A mobile robot's lid is also the surface on which students mount equipment. Datum: the robot's centre, x left, y rearward, in mm.

- Load: 98 N at the centre.
- Supports: four M4 nuts at (±90, -50) and (±90, 110). Screw heads must not stand above the surface.
- Payload fixings: M4 on a 20 grid; 1/4-20 tripod screws on the centre line; four M3 on a 42 square about the centre; two M4 slots along x, 9 long overall, at (±42.5, 0), in place of the grid holes at (±40, 0).
- The front hood hangs below on M3 screws from underneath, at (±20, -90) and (±70, -80).
- Two places at (±40, 120) where a payload plug 25 across can pass, closed until needed.
- Body edges: x = ±115 between y = -26 and 23. From there rearward, light guides below reach x = ±126.5 and y = 166.5, and their outer edges must stay visible.
- Mass: at most 0.7 kg.
- Volume: 400 a year. Finish: black.

Stiffness and flush screws set the thickness. In 3.04 mm 6061-T6 the 9 mm countersinks go 2.25 mm deep and still leave metal beneath the heads. Taking 98 N in the middle of a strip that spans 180 mm and is 160 mm wide, with 119 mm left between the holes, the stress is 4,410 / 184 = 24 MPa. The plate weighs about 0.55 kg; steel of the same gauge would weigh 1.6 kg.

The outline and grid are laser-cut. M4 holes are 4.5 mm and tripod holes 6.8 mm, so that they still clear their screws after powder coating. Where the scanner's holes crowd the grid, the grid holes are left out.

The hood's four holes are tapped in the plate, so no nuts show on top.

Each cable opening is a disc inside a routed 1.2 mm slit, held by two bridges about 1 mm wide that the user breaks out.

The sides narrow to the body's edge in the middle and stop 1 mm short of the light guides at the rear.

The part in CadQuery (millimetres):

```python
"""Top plate."""

import math

import cadquery as cq

PLATE_T = 3.04
CLEAR_M3 = 3.4
CLEAR_M4 = 4.5
POST_X = 90
POSTS_Y = (-50, 110)
HOOD_SCREWS = [(20, -90), (70, -80)]
PLATE_OUTLINE = [(61, -125.5), (125.5, -86.5), (125.5, -40), (115, -26), (115, 23), (125.5, 40), (125.5, 165), (73.5, 165), (49, 149)]
PLATE_NOSE_Y = -130
GRID, GRID_D, TRIPOD_D, TRIPOD_ROWS, SCANNER_D, SCANNER_SQUARE = 20, CLEAR_M4, 6.8, (-6, -4, 0, 5, 7), CLEAR_M3, 42
GRID_ROWS = {-6: range(-2, 3), -5: (-3, 3), **{row: range(-4, 5) for row in range(-4, 6)}, 6: range(-3, 4), 7: range(-2, 3)}
EDGE_COLUMN = 6
EDGE_ROWS = (-4, -3, -2)
SLOT_X = 42.5
SLOT_L = 9
KNOCKOUT_AT, KNOCKOUT_R, KNOCKOUT_BRIDGE, COUNTERSINK_D = (2 * GRID, 6 * GRID), 12.7, 10, 9  # two bridges of so many degrees
KNOCKOUT_SLIT = 1.2  # as wide as the smallest cutter
SIDES = (1, -1)


def grid(size, y):
    return [(i * size[0] / 2, y + j * size[1] / 2) for i in SIDES for j in SIDES]


def payload_holes():
    """x, y and diameter of the holes of the payload grid; once coated, they clear M4, a 1/4-20 tripod screw and the scanner's M3."""
    places = [(column, row) for row, columns in GRID_ROWS.items() for column in columns] + [(s * EDGE_COLUMN, row) for s in SIDES for row in EDGE_ROWS]
    taken = [(s, j) for s in SIDES for j in SIDES] + [(2 * s, 0) for s in SIDES]
    holes = [(i * GRID, j * GRID, TRIPOD_D if i == 0 and j in TRIPOD_ROWS else GRID_D) for i, j in places if (i, j) not in taken]
    return holes + [(x, y, SCANNER_D) for x, y in grid((SCANNER_SQUARE, SCANNER_SQUARE), 0)]


POSTS = [(s * POST_X, y) for s in SIDES for y in POSTS_Y]
HOOD_HOLES = [(s * x, y) for s in SIDES for x, y in HOOD_SCREWS]
KNOCKOUTS = [(s * KNOCKOUT_AT[0], KNOCKOUT_AT[1]) for s in SIDES]


def top_plate_blank():
    blank = (
        cq.Workplane("XY")
        .polyline([(0, PLATE_NOSE_Y), *PLATE_OUTLINE, *((-x, y) for x, y in reversed(PLATE_OUTLINE))])
        .close()
        .extrude(PLATE_T)
        .edges("|Z")
        .fillet(2)
    )
    for d in (GRID_D, TRIPOD_D, SCANNER_D):
        places = [(x, y) for x, y, size in payload_holes() if size == d]
        blank = blank.faces(">Z").workplane(origin=(0, 0, PLATE_T)).pushPoints(places).hole(d)
    return (
        blank.faces(">Z")
        .workplane(origin=(0, 0, PLATE_T))
        .pushPoints([(SLOT_X, 0), (-SLOT_X, 0)])
        .slot2D(SLOT_L, GRID_D)
        .cutThruAll()
    )


def knockout_slits():
    """Two round-ended arc slits about the origin, with a bridge on either side."""
    a = math.radians(KNOCKOUT_BRIDGE / 2)
    c, s = math.cos(a), math.sin(a)
    half = KNOCKOUT_SLIT / 2
    outer, inner = KNOCKOUT_R + half, KNOCKOUT_R - half
    tip_x, tip_y = KNOCKOUT_R * c + half * s, KNOCKOUT_R * s - half * c
    slit = (
        cq.Workplane("XY")
        .moveTo(outer * c, outer * s)
        .threePointArc((0, outer), (-outer * c, outer * s))
        .threePointArc((-tip_x, tip_y), (-inner * c, inner * s))
        .threePointArc((0, inner), (inner * c, inner * s))
        .threePointArc((tip_x, tip_y), (outer * c, outer * s))
        .close()
        .extrude(PLATE_T)
    )
    return slit.mirror("XZ", union=True)


plate = top_plate_blank()
for x, y in KNOCKOUTS:
    plate = plate.cut(knockout_slits().translate((x, y, 0)))
plate = (
    plate.faces(">Z")
    .workplane(origin=(0, 0, PLATE_T))
    .pushPoints(POSTS)
    .cskHole(CLEAR_M4, COUNTERSINK_D, 90)
    .faces(">Z")
    .workplane(origin=(0, 0, PLATE_T))
    .pushPoints(HOOD_HOLES)
    .hole(3)
)

result = plate
```
